Between a motor's feedback housing and its rear cup, this piece carries a 280 g encoder in line with the shaft and keeps both joints watertight. With z = 0 at the feedback housing's rear face, the housing has a 112 mm bore, M4 threads at radius 67 on the diagonals and M3 threads at radius 65 at 0 and 180 degrees; the cup has a 120 mm bore and seats at z = 17; the encoder's flange, 58 across with a 50 mm pilot 3 long, seats at z = 55 under three M3 clamps at radius 34. A 20 mm coupling fills z = 25.5 to 49.5, its front clamp screw at z = 29.5 and 7 mm off the axis being tightened from below; the encoder's lead comes from a socket on the feedback housing at 67.5 degrees and needs a grommet for a 16 mm hole in a 1.5 mm web, and the encoder must be changeable with the cup off; 1,500 a year.

The encoder stands 55 mm behind the joint, so the piece is a collar with a bell on it. It is cast in A356 in a permanent mould with the bell up; its 2 degrees of draft leave the bell's wall about 5.6 mm thick.

Spigots of 111.95 and 119.95 mm, each with an O-ring groove, enter the two bores. The encoder's pilot bore and the front spigot are turned from opposite sides, and the flexible coupling takes up the small error between them.

The bell's roof is 8 mm thick, enough for the clamps' M3 threads. It is sunk 6.5 mm round the grommet to leave the 1.5 mm web. A 10 mm window underneath lets a key reach the coupling's screw.

The four M4 screws go right through and also hold the cup. Two M3 screws, sunk below the cup's seat, therefore keep the adapter in place while the cup is off.

The model, in build123d:

```python
"""Encoder adapter. z runs along the shaft to the rear, y is up on the motor, and angles run from x towards y."""

import math
from build123d import *

SPIGOT_PLAY = 0.05  # on the diameter, off the spigot
CORD_GROOVE_W = 2.65
CORD_GROOVE_DEPTH = 1.6
EDGE = 0.5  # chamfer at turned edges
DRAFT = 2  # degrees, on castings
CAST_FILLET = 3
CLEARANCE = {2.5: 2.9, 3: 3.4, 4: 4.5, 5: 5.5, 8: 9}  # ISO 273 holes
NECK_BORE = 112
SOCKET_SPLAY = 22.5
SOCKET_ANGLES = [90 - SOCKET_SPLAY, 90 + SOCKET_SPLAY]  # the feedback housing's two sockets; the encoder's lead comes from the first
COLLAR_R, COLLAR_T = 71, 17
COVER_SCREW_R = 67
BELL_SPIGOT_L, BELL_IN_R, BELL_OUT_R, BELL_H, BELL_TOP_T = 6, 51, 54.5, 55, 8
WINDOW_D = 10
WINDOW_Z = 29.5
GROMMET_R = 37.5
GROMMET_HOLE = 16
GROMMET_WEB = 1.5
GROMMET_SINK_D = 22
ADAPTER_SCREW_R = 65
ADAPTER_SCREW_ANGLES = [0, 180]
ADAPTER_SINK_D = 6
ADAPTER_SINK_DEPTH = 4.5
CUP_BORE = 120
ENCODER_PILOT_D = 50
CLAMP_R = 34
CLAMP_ANGLES = [7.5, 127.5, 247.5]
COUPLING_SCREW_X = 7
UP_FROM_BASE = (Align.CENTER, Align.CENTER, Align.MIN)


def polar(radius, angle):
    return radius * math.cos(math.radians(angle)), radius * math.sin(math.radians(angle))


def lean(depth, angle=DRAFT):
    """How far a drafted wall moves over that depth."""
    return depth * math.tan(math.radians(angle))


def outline(points, plane=Plane.XY):
    """A face through (x, y) corners; a third number rounds that corner."""
    with BuildSketch(plane) as face:
        with BuildLine():
            Polyline(*[p[:2] for p in points], close=True)
        make_face()
        for x, y, *radius in points:
            if radius:
                fillet(face.vertices().sort_by_distance((x, y, 0))[0], radius[0])
    return face.sketch


def section(points):
    """The half section of a round piece, through (radius, z) corners."""
    return outline(points, Plane.XZ)


def ring_section(inside, outside, z0, z1):
    return section([(inside / 2, z0), (outside / 2, z0), (outside / 2, z1), (inside / 2, z1)])


def cord_groove(bore, middle):
    """The section of an O-ring groove in the spigot that enters that bore."""
    return ring_section(bore - 2 * CORD_GROOVE_DEPTH, bore + 1, middle - CORD_GROOVE_W / 2, middle + CORD_GROOVE_W / 2)


def spigot_r(bore):
    return (bore - SPIGOT_PLAY) / 2


def bolt_circle(radius, angles):
    return [polar(radius, angle) for angle in angles]


DIAGONALS = [45, 135, 225, 315]
ADAPTER_FRONT = [(spigot_r(NECK_BORE) - EDGE, -BELL_SPIGOT_L), (spigot_r(NECK_BORE), -BELL_SPIGOT_L + EDGE), (spigot_r(NECK_BORE), 0), (COLLAR_R - EDGE, 0), (COLLAR_R, EDGE), (COLLAR_R, COLLAR_T - EDGE)]
ADAPTER_REAR = [(spigot_r(CUP_BORE) - EDGE, COLLAR_T + BELL_SPIGOT_L), (spigot_r(CUP_BORE), COLLAR_T + BELL_SPIGOT_L - EDGE), (spigot_r(CUP_BORE), COLLAR_T), (COLLAR_R - EDGE, COLLAR_T), (COLLAR_R, COLLAR_T - EDGE)]
ENCODER_SEAT = [(ENCODER_PILOT_D / 2 + EDGE, BELL_H), (ENCODER_PILOT_D / 2, BELL_H - EDGE), (ENCODER_PILOT_D / 2, BELL_H - BELL_TOP_T)]
BELL_ROOT_R = BELL_OUT_R + lean(BELL_H - COLLAR_T - BELL_SPIGOT_L)
BELL_ROOF = (BELL_IN_R - lean(BELL_H - BELL_TOP_T + BELL_SPIGOT_L), BELL_H - BELL_TOP_T, CAST_FILLET)

with BuildPart() as adapter:
    revolve(section([(BELL_IN_R, -BELL_SPIGOT_L), *ADAPTER_FRONT, *ADAPTER_REAR[-2::-1], (BELL_ROOT_R, COLLAR_T + BELL_SPIGOT_L), (BELL_OUT_R, BELL_H), *ENCODER_SEAT, BELL_ROOF]), Axis.Z)
    revolve(cord_groove(NECK_BORE, -BELL_SPIGOT_L / 2), Axis.Z, mode=Mode.SUBTRACT)
    revolve(cord_groove(CUP_BORE, COLLAR_T + BELL_SPIGOT_L / 2), Axis.Z, mode=Mode.SUBTRACT)
    with Locations(bolt_circle(COVER_SCREW_R, DIAGONALS)):
        Hole(CLEARANCE[4] / 2)
    with Locations([(x, y, BELL_H) for x, y in bolt_circle(CLAMP_R, CLAMP_ANGLES)]):
        Hole(3 / 2, BELL_TOP_T + 1)
    with Locations((*polar(GROMMET_R, SOCKET_ANGLES[0]), BELL_H)):
        CounterBoreHole(GROMMET_HOLE / 2, GROMMET_SINK_D / 2, BELL_TOP_T - GROMMET_WEB, BELL_TOP_T + 1)
    with Locations([(x, y, COLLAR_T) for x, y in bolt_circle(ADAPTER_SCREW_R, ADAPTER_SCREW_ANGLES)]):
        CounterBoreHole(CLEARANCE[3] / 2, ADAPTER_SINK_D / 2, ADAPTER_SINK_DEPTH, COLLAR_T + 1)
    with Locations(Location((0, 0, WINDOW_Z), (90, 0, 0))):  # for the key of the coupling's clamp screw
        with Locations((COUPLING_SCREW_X, 0)):
            Cylinder(WINDOW_D / 2, COLLAR_R, align=UP_FROM_BASE, mode=Mode.SUBTRACT)

result = adapter.part
```
